A walking sculpture's leg is a bent lever. This part is its upper arm, from the hip pivot down to the lower leg bar.

Datum: the hip pivot's axis.
- At the datum, an M8 bolt clamps the part between a steel collar of 20 mm diameter and a washer of 24 mm.
- The lower leg bar is aluminium 6061-T6, 31.75 mm wide and 4.76 mm thick. Its centreline crosses this part's centreline 482 mm from the datum, at 36 degrees, and it lies flat against one face.
- The joint must be rigid, and nothing may stick out past the lower bar's outer edge.
- A caught foot puts about 70 N on the hip, square to the part and in its plane.
- The leg's weight loads the drive, so keep it light.
- Left and right legs should share one piece.
- Indoor use; four a year.

The load is small and the weight matters, so I use the same aluminium flat bar as the lower leg, 31.75 x 4.76 mm, sawn and drilled in a jig.

The end is mitred at 36 degrees, flush with the lower bar's outer edge. That makes the overlap a long diamond. Three holes of 5.1 mm for 5 mm rivets lie along its long diagonal, 26 mm apart. The outer two are then 52 mm apart and carry 70 N x 482 / 52 = 650 N each from bending, or 33 MPa of shear. Across the bar's width they would sit much closer and carry more.

The weakest section is at the first rivet hole: 70 N x 457 mm / 619 mm³ = 52 MPa, against a yield of about 276 MPa.

The hip hole is 8.2 mm, with 18 mm of bar beyond its centre. Nothing is countersunk, so the piece can be turned over for the other side's legs.

The part in OpenSCAD (millimetres):

```openscad
// Thigh.

$fn = 96;

LAP_TO_HIP = 482;
LEG_BEND = 36;
BAR_W = 31.75;
BAR_END = 18;
BAR_T = 4.76;
RIVET_HOLE = 5.1;
LEG_RIVETS = 26;
BOLT_HOLE = 8.2;

module rivets(length, bend, pitch) {
    translate([length, 0])
        rotate(bend / 2)
            for (k = [-1, 0, 1])
                translate([k * pitch, 0])
                    circle(d = RIVET_HOLE);
}

// x of the heel and of the point of a lapped end, which is cut flush with the other bar's outer edge.
function lap_heel(length, bend) = length + BAR_W / 2 * tan(bend / 2);
function lap_point(length, bend) = lap_heel(length, bend) + BAR_W / tan(bend);

module lapped_bar(length, bend, pitch, holes = []) {
    heel = lap_heel(length, bend);
    point = lap_point(length, bend);
    linear_extrude(height = BAR_T, center = true)
        difference() {
            polygon([
                [-BAR_END, -BAR_W / 2],
                [heel, -BAR_W / 2],
                [point, BAR_W / 2],
                [-BAR_END, BAR_W / 2]
            ]);
            rivets(length, bend, pitch);
            // each hole is [x, diameter]
            for (h = holes)
                translate([h[0], 0])
                    circle(d = h[1]);
        }
}

lapped_bar(length = LAP_TO_HIP, bend = LEG_BEND, pitch = LEG_RIVETS, holes = [[0, BOLT_HOLE]]);
```
